Please design the lid for a control box, 118 mm wide and 85 mm deep outside; 100 a year. It keeps paper dust off valves and electronics, and carries the start button, which operators press all day with up to 50 N.

Measure from the box's rear left corner, to the right and then forward. The side walls are 10 mm thick with flat tops, and run from 10 to 85 mm forward. The back plate, 10 mm thick, rises through the lid's plane from 71 mm to the right edge; left of that, its top is level with the side walls. An upright strip of 6 x 22 mm also passes through, centred at 94 and 52 mm. Just to its right, at 104.5 and 52 mm, a 6 mm air tube comes up in a push-in bush for a 9 mm hole in 2 mm sheet. The button is a standard 22 mm type, centred at 69 and 61 mm. The lid must come off without disturbing the back or the strip, once the tube and whatever is screwed to the strip above the lid have been taken off.

Two uprights pass through this lid and it must lift off over them, so it is a flat sheet with clearance cut-outs and no folds. I laser cut it from 2 mm 5052 and leave it bare. That is also the thickness the tube's bush snaps into.

The back plate gets a notch in the rear right corner, and the strip a closed slot of 6.4 x 22.4 mm. Both leave small gaps, 0.2 mm round the strip and 0.4 mm at the back plate, enough to lift over and too little to let much dust in. The tube's hole is 9 mm, with 2.8 mm of sheet left between it and the slot.

The button's hole is 22.3 mm, the standard size. Its nut clamps the sheet, and the side walls carry the press. Four 3.4 mm holes, two over each wall, take M3 screws. They sit near the ends of the walls, so the sheet is held close to its corners.

The model, in CadQuery:

```python
"""Box lid. The box's rear left corner is at x = -266, y = -45; forward is -y, and the lid's underside is at z = 160."""

import cadquery as cq

CLEAR = {3: 3.4, 4: 4.5, 5: 5.5, 6: 6.6, 8: 9}
BASE_X = (-266, 2)
BOX_X, BOX_Y, BOX_H, BOX_WALL, BOX_SHEET = (BASE_X[0], -148), (-130, -45), 160, 10, 2
WALL_XS = (BOX_X[0] + BOX_WALL / 2, BOX_X[1] - BOX_WALL / 2)
LID_SCREWS_Y = (-122, -60)
STRIP_X = -172
STRIP_T = 6
BUTTON_AT, BUTTON_HOLE = (-197, -106), 22.3  # IEC 60947-5-1
TUBE_HOLE = 9
TAMP_Y = -69
BLOCK_T = 28
BRACKET_LEG = -195
MAST_AT = (1, -28)
LINK_H = 15
LINK_W = 22
CHAIN_X, CHAIN_Y = STRIP_X + STRIP_T / 2 + LINK_H / 2, TAMP_Y + MAST_AT[1]
SEAM = 0.4

BRACKET_Y = (TAMP_Y + BLOCK_T / 2, BOX_Y[1])
LID_SCREWS = [(x, y) for x in WALL_XS for y in LID_SCREWS_Y]

underside = cq.Workplane("XY", origin=(0, 0, BOX_H))

bracket_notch = (
    underside.moveTo(BRACKET_LEG - SEAM, BRACKET_Y[0] - SEAM)
    .rect(BOX_X[1] - BRACKET_LEG + SEAM, BOX_Y[1] - BRACKET_Y[0] + SEAM, centered=False)
    .extrude(BOX_SHEET)
)
strip_slot = underside.moveTo(STRIP_X, CHAIN_Y).rect(STRIP_T + SEAM, LINK_W + SEAM).extrude(BOX_SHEET)
button_hole = underside.moveTo(*BUTTON_AT).circle(BUTTON_HOLE / 2).extrude(BOX_SHEET)
tube_hole = underside.moveTo(CHAIN_X, CHAIN_Y).circle(TUBE_HOLE / 2).extrude(BOX_SHEET)
screw_holes = underside.pushPoints(LID_SCREWS).circle(CLEAR[3] / 2).extrude(BOX_SHEET)

lid = (
    underside.moveTo(sum(BOX_X) / 2, sum(BOX_Y) / 2)
    .rect(BOX_X[1] - BOX_X[0], BOX_Y[1] - BOX_Y[0])
    .extrude(BOX_SHEET)
    .edges("|Z")
    .fillet(1)
    .cut(bracket_notch)
    .cut(strip_slot)
    .cut(button_hole)
    .cut(tube_hole)
    .cut(screw_holes)
)

result = lid
```
